- Upright wall in the base of a mobile robot. It carries the upper deck and column, and one side of the battery tray.
- Datum: robot centre on the floor; x left, y rearward, z up. The wall's inner face is at x = -86.
- Floor plate: top at z 50, 6 thick, with notches 30.3 long at y ±78. They start at x -85.85 and are open on the outer side, into the drive's opening, whose edge is at x -91.
- Battery tray: z 123 to 128, with tongues 30 wide and 5 thick at y -75 and 130 that reach x = -91.
- Upper plate: underside at z 236, with 5.5 mm holes at x = -104, y -50, 30 and 90.
- A motor 60 mm across passes through at y 0, z 75, and moves 10 mm up and down.
- The battery behind the wall needs air.
- A wiring duct 40 × 40 is glued to the wall's outer face, from y -105 to 45 and z 186 to 226.
- Load: up to 900 N down from the upper plate.
- Indoors; 200 a year.

The wall has to join three plates squarely and let a moving motor through. I cut it from 5 mm S235 and bend one flange, so tongues and slots locate the frame for welding without a fixture for each joint.

Two 30 mm tongues enter the floor plate by 5 of its 6 mm. Two slots take the tray. The floor's notches are open outward and the tray's tongues slide straight out, so clamps across this wall and its twin on the left must hold both in while they are tacked. The motor passes through an arch 84 wide that reaches z 121; at full travel the motor's top is at about 115.

The top flange turns outward, 182 mm long, and has three M5 threads. The upper plate can press on its outer edge, 23.5 mm from the wall's middle, so 900 N gives 21 N m. Over 182 × 5 mm that averages 28 MPa.

Three 56 mm square windows let air to the battery. They leave 121 mm of wall, where the same 21 N m averages 42 MPa and the 900 N itself adds 1.5 MPa. The wiring duct reaches 20 mm down over two of the windows, so about 78% of the area of the three stays open.

The part in build123d (millimetres):

```python
"""Right bulkhead."""

from build123d import *

SLOT_Z0 = 241
FLOOR_Z = 44
PLATE_T = 6
FRAME_T = 5
FLOOR_TOP = FLOOR_Z + PLATE_T
BULKHEAD_X, BULKHEAD_FOOT, BULKHEAD_ARCH, BULKHEAD_FLANGE = 86, 128, 42, (-62, 120, 26)
TENON_W, FOOT_TENON_Y, TRAY_TENON_YS = 30, 78, (-75, 130)
TRAY_Z = 128
TRAY_Y0 = -114
TRAY_Y1 = 170
MID_Z = SLOT_Z0 - FRAME_T
MID_SCREWS = [(s * 104, y) for s in (-1, 1) for y in (-50, 30, 90)]


def grid(w, l, about=(0, 0)):
    """The corners of a hole pattern w x l; two holes if one size is 0."""
    return sorted({(about[0] + sx * w / 2, about[1] + sy * l / 2) for sx in (-1, 1) for sy in (-1, 1)})


def from_above(points, z):
    return [Pos(x, y, z) for x, y in points]


def folded(line, t, inside=None):
    """The section of a sheet that is folded along this middle line; the inside radius is one thickness, unless given."""
    inside = inside or t
    points = [Vector(p) for p in line]
    ways = [(b - a).normalized() for a, b in zip(points, points[1:])]
    normals = [Vector(-w.Y, w.X) for w in ways]
    mitres = [normals[0], *((a + b) / (1 + a.dot(b)) for a, b in zip(normals, normals[1:])), normals[-1]]
    right, left = ([p + m * side * t / 2 for p, m in zip(points, mitres)] for side in (-1, 1))
    with BuildSketch() as section:
        Polygon(*right, *left[::-1], align=None)
        for k in range(1, len(points) - 1):
            inner, outer = (left[k], right[k]) if ways[k - 1].cross(ways[k]).Z > 0 else (right[k], left[k])
            for corner, radius in ((inner, inside), (outer, inside + t)):
                fillet(section.vertices().sort_by_distance(corner)[0], radius)
    return section.sketch


def tab(line, width, t, inside=None):
    """A folded tab: its middle line lies in x and z, its width along y."""
    with BuildPart() as strip:
        extrude(Plane.XZ * folded(line, t, inside), width / 2, both=True)
    return strip.part


def holes(places, d, depth=10):
    with Locations(*places):
        Hole(d / 2, depth)


def make_left_bulkhead():
    mid, bend_z = BULKHEAD_X + FRAME_T / 2, MID_Z - 2 * FRAME_T
    y0, y1, reach = BULKHEAD_FLANGE
    with BuildPart() as bulkhead:
        with BuildSketch(Plane.YZ.offset(BULKHEAD_X)):
            Polygon((-BULKHEAD_FOOT, FLOOR_TOP), (BULKHEAD_FOOT, FLOOR_TOP), (BULKHEAD_FOOT, 97), (TRAY_Y1, 112), (TRAY_Y1, bend_z),
                    (TRAY_Y0 - FRAME_T, bend_z), (TRAY_Y0 - FRAME_T, 112), (-BULKHEAD_FOOT, 97), align=None)
            with Locations((0, FLOOR_TOP)):
                RectangleRounded(2 * BULKHEAD_ARCH, 2 * (TRAY_Z - FRAME_T - 2 - FLOOR_TOP), 12, mode=Mode.SUBTRACT)
            with Locations(*grid(2 * FOOT_TENON_Y, 0, (0, FLOOR_TOP))):
                Rectangle(TENON_W, 2 * (PLATE_T - 1))
            with Locations(*[(y, TRAY_Z - FRAME_T / 2) for y in TRAY_TENON_YS]):
                Rectangle(TENON_W + 0.3, FRAME_T + 0.3, mode=Mode.SUBTRACT)
            with Locations(*[(y, 178) for y in (-55, 25, 105)]):  # air for the battery
                RectangleRounded(56, 56, 12, mode=Mode.SUBTRACT)
        extrude(amount=FRAME_T)
        with Locations((mid, (y0 + y1) / 2, MID_Z - FRAME_T / 2)):
            add(tab([(0, -3 * FRAME_T), (0, 0), (reach - FRAME_T / 2, 0)], y1 - y0, FRAME_T))
        holes(from_above([p for p in MID_SCREWS if p[0] > 0], MID_Z), 5)
    return bulkhead.part


with BuildPart() as bulkhead:
    add(make_left_bulkhead())
    mirror(about=Plane.YZ, mode=Mode.REPLACE)

result = bulkhead.part
```
